Under the encoder of a hollow robot motor, a plastic cable tube must be kept from dropping out. We need 300 a year of the part that holds it. Depths are from the encoder's flat rear face, downward; angles are about the motor's axis.

- Tube: a flange 37 mm across lies against the encoder, 1.5 mm thick. Below it the tube goes on at 29 mm, down to a depth of 4 mm. It must not be squeezed.
- Encoder: 89 mm across, held by two M3 screws on a 60 mm circle at 45° and 225°. Its case is plastic, with metal sleeves round these screws. The same screws have to hold this part, and must still clamp the encoder firmly.
- A plug socket, 11 x 5.6 mm, stands 4 mm down, centred 25.5 mm from the axis at 90°, with its long side square to the radius.
- Load: the tube's 37 g and the drag of twisting cables. Dry inside.

Two screws and a plug socket decide the outline. The socket begins 22.7 mm from the axis, so the middle is a disc of only 21.5 mm radius, and two arms 9.4 mm wide reach out to the screws. They leave 3 mm of metal round each 3.4 mm hole.

The plate is 3 mm aluminium, laser-cut and tumbled, so that no burr meets a cable. Plastic would creep under the screws and loosen the encoder.

A recess 37.6 mm across is milled 1.6 mm deep. The tube's 1.5 mm flange then has 0.1 mm of play while the plate beds metal-hard on the encoder. That leaves a 1.4 mm floor under the flange, plenty for a tube of 37 g. The 29.6 mm hole clears the tube by 0.3 mm all round.

The model, in build123d:

```python
"""Swing tube keeper. z = 0 is its lower face; its upper face, at z = 3, lies against the encoder."""

import math
from types import SimpleNamespace as Sizes
from build123d import *

CLEAR = {2: 2.4, 3: 3.4, 4: 4.5, 5: 5.5, 6: 6.6, 8: 9, 10: 11}


def bolts(m, count, pcd, start=0):
    """A bolt circle: thread or pin size, count, diameter and first angle."""
    turns = [math.radians(start + 360 * k / count) for k in range(count)]
    return Sizes(m=m, count=count, pcd=pcd, start=start, at=[(pcd / 2 * math.cos(t), pcd / 2 * math.sin(t)) for t in turns])


UNIT1 = Sizes(name="strain wave reducer, hollow unit 32, 80 to 1, 118 N m, bore 36", ratio=80, grams=(3060, 900, 400), od=147, flange=11, body=115, depth=32.5, out_z=25, out_d=97,
              race=2, shaft=44, bore=36, in_d=54, in_z=-39.5, screw=25, tapped=8, fixing=bolts(5, 12, 132, 15), output=bolts(5, 12, 72), input=bolts(4, 6, 45))
UNIT4 = Sizes(name="strain wave reducer, hollow unit 17, 80 to 1, 22 N m, bore 19", ratio=80, grams=(680, 200, 120), od=84, flange=7, body=64, depth=28.5, out_z=20, out_d=54,
              race=2, shaft=24, bore=19, in_d=32, in_z=-35.5, screw=16, tapped=5, fixing=bolts(3, 12, 74), output=bolts(3, 12, 40), input=bolts(3, 6, 25.5))
UNIT6 = Sizes(name="strain wave reducer, flat unit 17, 50 to 1, 11 N m", ratio=50, grams=(120, 170, 60), od=68, flange=8, body=51, depth=5.5, out_z=11.5, out_d=54,
              race=2, shaft=21, bore=0, in_d=21, in_z=-8.5, screw=16, tapped=6, fixing=bolts(3, 8, 61, 22.5), output=bolts(3, 6, 47.5), input=bolts(3, 3, 15))
WAVE_WASHERS = {od: Sizes(od=od - 0.4, bore=bore, t=t, high=high, free=free, newtons=newtons) for od, bore, t, high, free, newtons in
                [(14, 11, 0.2, 0.8, 1.2, 15), (19, 15.3, 0.25, 1, 1.9, 25), (22, 17.8, 0.3, 1.2, 2.1, 30), (32, 26.4, 0.4, 1.6, 3, 50), (47, 39.2, 0.6, 2.2, 3.9, 90)]}
ENCODER_FIXING = bolts(2, 2, 24)
BRAKE_SPIGOT = 1.2
STATOR_100 = Sizes(name="frameless servo motor 100 x 15, bore 62, 2.4 N m, 6000 rpm at most, 200 V 750 W", od=100, stack=15, turn=5.5, gap=76, bore=62, grams=(470, 190))
STATOR_60L = Sizes(name="frameless servo motor 60 x 52, bore 25, 2.4 N m, 6000 rpm at most, 200 V 750 W", od=60, stack=52, turn=4.5, gap=37, bore=25, grams=(650, 212))
STATOR_60 = Sizes(name="frameless servo motor 60 x 10, bore 33, 0.5 N m up to 7500 rpm, 200 V 390 W", od=60, stack=10, turn=4.5, gap=43, bore=33, grams=(138, 54))
STATOR_50 = Sizes(name="frameless servo motor 50 x 10, bore 26, 0.32 N m up to 7500 rpm, 200 V 250 W", od=50, stack=10, turn=3, gap=35, bore=26, grams=(92, 38))
BRAKE_90 = Sizes(name="spring-applied hollow brake 3 N m, 24 V 12 W, 90 x 22", od=90, length=22, shaft=35, fixing=bolts(4, 3, 80, 270), sunk=4.5, stalk=0, screw=25, grams=(640, 50),
                 reader=bolts(3, 2, 60, 45), reader_screw=20, cavity=46)
BRAKE_62 = Sizes(name="spring-applied servo holding brake 3.2 N m, 24 V 11 W, 62 x 30", od=62, length=30, shaft=10, fixing=bolts(3, 3, 50, 90), sunk=4.5, stalk=0, screw=30, grams=(520, 28),
                 reader=ENCODER_FIXING, reader_screw=12, cavity=19)
BRAKE_48 = Sizes(name="spring-applied hollow brake 0.6 N m, 24 V 6 W, 48 x 16", od=48, length=16, shaft=20, fixing=bolts(3, 3, 41, 270), sunk=3.5, stalk=13, screw=20, grams=(130, 12),
                 reader=bolts(2, 2, 39, 45), reader_screw=16, cavity=31)
BRAKE_32 = Sizes(name="spring-applied brake 0.32 N m, 24 V 5 W, 32 x 18", od=32, length=18, shaft=8, fixing=bolts(2, 3, 26.5, 90), sunk=2.3, stalk=0, screw=20, grams=(80, 6),
                 reader=ENCODER_FIXING, reader_screw=12, cavity=19)
MOTOR1 = Sizes(core=STATOR_100, brake=BRAKE_90, unit=UNIT1, top=-44, hub=-60, sunk=0, screw=25, floor=-67, tail=(35, 47, 7), shoulder=37, tube=(29, 25), bore=31, collar=121, flange=4)
MOTOR4 = Sizes(core=STATOR_60, brake=BRAKE_48, unit=UNIT4, top=-39, hub=-55, sunk=3.5, screw=20, floor=-56, tail=(20, 32, 7), shoulder=23, tube=(16, 13.5), bore=17, collar=68, flange=3)
MOTOR6 = Sizes(core=STATOR_50, brake=BRAKE_32, unit=UNIT6, top=-9.5, hub=-16.5, sunk=0, screw=12, floor=-23.5, tail=(8, 14, 4), shoulder=9.4, bore=0, collar=55, flange=2.5)
ARM_MOTOR = Sizes(core=STATOR_60L, brake=BRAKE_62, top=-14, floor=-73, tail=(10, 22, 6), front=(12, 28, 8), bore=0, collar=72, waist=67, shield=5, boss=34, tip=39.5, flat=22.5, key=4, screw=16,
                  fixing=bolts(3, 4, 66, 20), plate=(76, 72, 5), apron=4, slots=(32, 27), m=4, slot_screw=14)
BEND_MOTOR = Sizes(core=STATOR_50, brake=BRAKE_32, top=-11, floor=-25, tail=(8, 14, 4), front=(8, 19, 6), bore=0, collar=62, waist=55, shield=4, boss=24, tip=23, flat=5, key=0, screw=12,
                   fixing=bolts(3, 4, 56), plate=(64, 64, 2), apron=0, slots=(26.5, 26.5), m=3, slot_screw=8)
for m in (MOTOR1, MOTOR4, MOTOR6, ARM_MOTOR, BEND_MOTOR):
    m.bottom, m.tail_z, m.lead_r = m.top - m.core.stack, m.floor - m.tail[2], m.core.od / 2 - 4
    m.back = m.tail_z - WAVE_WASHERS[m.tail[1]].high - BRAKE_SPIGOT
    m.brake_back = m.back - m.brake.length
TUBE_FLANGE = 1.5
KEEPER_T = 3


def up(z):
    return Pos(0, 0, z)


def bore(d, depth, *places):
    """Cuts a flat-bottomed hole down from each place of the part being built."""
    add([place * Solid.make_cylinder(d / 2, depth, Plane.XY.offset(-depth)) for place in places], mode=Mode.SUBTRACT)


def keeper_recess(m):
    """Diameter and depth of the room for a cable tube's flange."""
    return m.bore + 6.6, TUBE_FLANGE + 0.1


m = MOTOR1

fixing = m.brake.reader
with BuildPart() as keeper:
    with BuildSketch():
        Circle(m.bore / 2 + 6)
        with PolarLocations(fixing.pcd / 4, fixing.count, fixing.start):
            SlotCenterToCenter(fixing.pcd / 2, CLEAR[fixing.m] + 2 * KEEPER_T)
        Circle(m.tube[0] / 2 + 0.3, mode=Mode.SUBTRACT)
        with Locations(*fixing.at):
            Circle(CLEAR[fixing.m] / 2, mode=Mode.SUBTRACT)
    extrude(amount=KEEPER_T)
    bore(*keeper_recess(m), up(KEEPER_T))

result = keeper.part
```
